The brush roller of a robot vacuum is driven by a small motor through spur gears. This part is the first gear, on the motor's shaft. Distances are along the shaft from the gear case's mounting face, in mm.
- Motor shaft: 2.3, knurled, ending at 12. Up to 9,500 rpm; 0.05 N m at stall, 0.029 N m at the current limit.
- Driven gear: PA6, 24 teeth, module 0.6, 20° involute, profile shift −0.3. Its axis is 10.8 away and its teeth lie from 7.9 to 11.9.
- The driven gear must turn at half the motor's speed.
- Case lid: inner face at 12.3, with a dimple 7 across and 0.5 deep over the shaft.
- Silicone grease; no other fastening parts.
- 50,000 a year.

Driving 24 teeth at half the motor's speed takes 12 here, and 0.6 × 36 / 2 gives the 10.8 centre distance. Twelve standard teeth would be undercut at the root. A profile shift of +0.3 avoids that, and it cancels the driven gear's −0.3, so the distance stays as it is.

At full stall the tooth force is 0.05 / 0.0036 = 14 N. Over the 4 mm in mesh that is 14 / (4 × 0.6 × 0.3), or about 19 MPa. Acetal carries this easily, runs well against PA6 and can be injection-moulded to final shape.

The gear is 4.6 wide, 0.6 more than its partner, so the mesh keeps its full length if the gear is pressed on a little short. Its bore of 2.26 grips the 2.3 knurled shaft without glue, and a 0.3 chamfer at one end starts it straight.

CAD program (build123d, mm):

```python
"""Roller pinion. Its z runs along the shaft from the chamfered end, which goes on first and sits 7.4 from the gear case's mounting face."""

import math
from build123d import *

DRAFT = 0.7
LEAD_IN = 0.3
SHIFT, BACKLASH, PINION_W = 0.3, 0.15, 3.6  # profile shift and backlash in modules, and a width to which this gear adds 1
PIN_BOSS = 4.6
ROLLER_STAGES = [(0.6, 12, 24), (0.6, 24, 36), (0.6, 12, 32)]


def disc(d, at=(0, 0)):
    return Face(Wire.make_circle(d / 2, Plane((*at[:2], 0))))


def discs(d, places):
    return [disc(d, at) for at in places]


def teeth(module, count, shift, gap=False):
    """An involute gear of 20 degrees: a tooth points to +x, or else a gap to -x."""
    pressure, pitch = math.radians(20), module * count / 2
    base, root, tip = pitch * math.cos(pressure), pitch + (shift - 1.25) * module, pitch + (shift + 0.95) * module
    involute = lambda a: math.tan(a) - a
    half = lambda r: (math.pi / 2 + 2 * shift * math.tan(pressure) - BACKLASH / 2) / count + involute(pressure) - involute(math.acos(min(base / r, 1)))
    radii = [root, max((2 * root + 3 * tip) / 5, base), tip]
    edges = []
    for k in range(count):
        middle = 2 * math.pi * k / count + (math.pi + math.pi / count if gap else 0)
        on = lambda r, s, step=0: (r * math.cos(middle + step + s * half(r)), r * math.sin(middle + step + s * half(r)))
        edges += [Edge.make_three_point_arc(*(on(r, -1) for r in radii)), Edge.make_line(on(tip, -1), on(tip, 1))]
        edges += [Edge.make_three_point_arc(*(on(r, 1) for r in radii[::-1])), Edge.make_line(on(root, 1), on(root, -1, 2 * math.pi / count))]
    return Face(Wire(edges))


def pad(sketch, start, end, draft=DRAFT, on=Plane.XY, mode=Mode.ADD):
    """Extrudes from one height to another, narrowing by the draft."""
    faces = sketch if isinstance(sketch, list) else [sketch]
    extrude([on.offset(start) * face for face in faces], end - start, taper=draft, mode=mode)


def pocket(sketch, start, end, draft=DRAFT, on=Plane.XY):
    pad(sketch, start, end, draft, on, Mode.SUBTRACT)


def lead_in(d, places, mouth, inward, on=Plane.XY):
    """Chamfers the mouths of holes, which run on up (inward 1) or down (-1)."""
    pocket(discs(d + 2 * LEAD_IN, places), mouth, mouth + inward * LEAD_IN, 45, on)


def gear(rows, bore, recess=0):
    """Toothed rows (module, teeth, shift, gap, from, to) on one bore, hollow underneath if a recess is given; this gear has none."""
    with BuildPart() as part:
        for module, count, shift, gap, start, end in rows:
            pad(teeth(module, count, shift, gap), start, end, 0)
        pocket(disc(bore), -20, 20, 0)
        if recess:
            pocket(disc(PIN_BOSS + 0.6), 0, recess, 0)
        lead_in(bore, [(0, 0)], recess, 1)
    return part.part


module, count, _ = ROLLER_STAGES[0]

result = gear([(module, count, SHIFT, False, 0, PINION_W + 1)], 2.26)
```
